One side of a toy helicopter's pod is a circuit board that needs a cover, in plain view of the buyer, 100,000 a year; x points outward from the mast, y to the rear, z up from the pod's base. The board's outer face is at x = 7.9, its edges at y = ±17 and z = 2 and 20, with a tongue at the front to y = -18.2 between z = 5.8 and 16.9 under a slide switch that stands out to x = 11.4 and is worked by finger from the front, while a flat receiver lead leaves at the rear between z = 3.5 and 7.3. The cover is held on two frame bosses ending at x = 7.6, at (y, z) = (-20, 3) and (20, 10.4), with 1.4 mm screws, and takes only handling and knocks.

The switch is the tallest thing on the board's outer face, so it sets the depth. The inner face lies at x = 11.7, 0.3 mm above the switch, and a 1.2 mm wall brings the outside to 12.9.

In plan the shell is 37 x 21.6 mm and leaves 0.3 mm at the board's ends. The rim starts at x = 7.6, level with the frame bosses, so it overlaps the board's edge by 0.3 mm.

Two openings run out to the rim. The front one, z = 5.4 to 17.3, clears the board's tongue and the switch; the rear one, z = 3 to 8, lets the lead out. Since both are open at the rim, the cover goes on sideways over a finished board, and the mould needs no slides.

Two 1.2 mm tabs with 1.6 mm holes take the screws. I mould it in ABS for its gloss, with 0.7° of draft and 0.4 mm rounding on the outer edges.

CAD program (build123d, mm):

```python
"""Board cover."""

import functools
from build123d import *

CLEAR_D = 1.6
DRAFT = 1
FRONT_LOW = (-20, 3)
REAR = (20, 10.4)
COVER_X, COVER_Y, COVER_FOOT, COVER_TOP, COVER_WALL, COVER_EDGE = 12.9, 18.5, 0.2, 21.8, 1.2, 0.4
COVER_MIDDLE, COVER_DRAFT = (COVER_FOOT + COVER_TOP) / 2, 0.7
BOARD_RIM_X = 7.6
TAB_D, TAB_T = 4.2, 1.2
RIM_PIP = (1, 1.4, 0.3)  # where the board cover is gated, in the middle of its top rim
SWITCH_WINDOW, LEAD_WINDOW = (5.4, 17.3), (3, 8)


def cover_box(x0, x1, wall=0):
    """A cover's outline, less a wall, drafted from x0 toward x1."""
    with BuildPart() as box:
        with BuildSketch(Plane.YZ.offset(x0)):
            with Locations((0, COVER_MIDDLE)):
                RectangleRounded(2 * (COVER_Y - wall), COVER_TOP - COVER_FOOT - 2 * wall, 0.3 if wall else 0.8)
        extrude(amount=x1 - x0, taper=COVER_DRAFT)
    return box.part


def cover_windows():
    """Openings in the board cover's ends: switch and board tongue in front, receiver lead behind."""
    with BuildPart() as windows:
        for y, (z0, z1) in ((-COVER_Y, SWITCH_WINDOW), (COVER_Y, LEAD_WINDOW)):
            with BuildSketch(Plane.YZ.offset(BOARD_RIM_X)):
                with Locations((y, (z0 + z1) / 2)):
                    Rectangle(4, z1 - z0)
            extrude(amount=COVER_X - COVER_WALL - BOARD_RIM_X, taper=3 * DRAFT)
    return windows.part


@functools.cache
def make_board_cover():
    with BuildPart() as cover:
        add(cover_box(BOARD_RIM_X, COVER_X))
        fillet(cover.faces().sort_by(Axis.X)[-1].edges(), COVER_EDGE)
        with BuildSketch(Plane.YZ.offset(BOARD_RIM_X)):  # screw tabs
            for y, z in (FRONT_LOW, REAR):
                with Locations((y - (1.5 if y > 0 else -1.5), z)):
                    SlotCenterToCenter(3, TAB_D)
                with Locations((y, z)):
                    Circle(CLEAR_D / 2, mode=Mode.SUBTRACT)
        extrude(amount=TAB_T)
        with Locations((BOARD_RIM_X, 0, COVER_TOP)):
            Box(*RIM_PIP[:2], 2 * RIM_PIP[2], align=(Align.MIN, Align.CENTER, Align.CENTER))
        add(cover_box(BOARD_RIM_X, COVER_X - COVER_WALL, COVER_WALL), mode=Mode.SUBTRACT)
        add(cover_windows(), mode=Mode.SUBTRACT)
    return cover.part


result = make_board_cover()
```
